The side of a chest of drawers is a hollow panel, with two thin skins 15 mm apart and two uprights between them, 310 mm apart face to face. Seven horizontal drawer tracks, each 18 mm high and 177 mm from the next, are glued to the inner skin and fixed to the uprights; behind each track, centred on its height, a piece is needed to back the skin where it spans from upright to upright. When a child hangs on an open drawer, the drawer's tail pushes the track up with about 500 N in this span. Air must be able to pass from the cell below to the cell above. The chest stands in bedrooms and is carried by two people, so mass counts; 28,000 pieces are needed a year.

The uprights already locate the track, so this piece only has to stiffen the skin and hold glue. That allows a light softwood: cedar, crosscut from planed strip.

Its thickness of 15 mm and length of 310 mm fill the space between skins and uprights. The height is 36 mm, twice that of the track. This leaves 9 mm of glued wood above and below it, so the track's edges never press on unsupported skin, even if the piece sits a few millimetres off in the press.

A single 5 mm hole, bored upright through the middle, joins the two cells. It is far from the ends, where the piece is glued to the uprights. There are no dowel or screw holes, so nothing needs a jig except this vent, and its position isn't critical.

The model, in FreeCAD:

```python
"""Batten. Backs the skin behind a runner and locates nothing; the vent joins the cells above and below."""

import FreeCAD as App
import Part
from FreeCAD import Vector

DEPTH = 430
TOP_NOSE = 6
LIP_NOSE = 3
LIP_D = 24
SKIN, CORE = 3, 15  # the case's back and bottom are as thick as a skin
FRONT_STILE_W, REAR_STILE_W, BATTEN_W, VENT = 50, 40, 36, 5
REAR_Y = DEPTH - TOP_NOSE
BACK_Y = REAR_Y - SKIN  # the frames stop short of the outer skins: the rebate for the back
FRAME_Y = LIP_D - LIP_NOSE
BATTEN_Y, REAR_STILE_Y = FRAME_Y + FRONT_STILE_W, BACK_Y - REAR_STILE_W
BATTEN_L = REAR_STILE_Y - BATTEN_Y

batten = Part.makeBox(CORE, BATTEN_L, BATTEN_W, Vector(-CORE / 2, 0, -BATTEN_W / 2))
vent = Part.makeCylinder(VENT / 2, BATTEN_W + 2, Vector(0, BATTEN_L / 2, -BATTEN_W / 2 - 1))
batten = batten.cut(vent)

result = batten
Part.show(result)
```
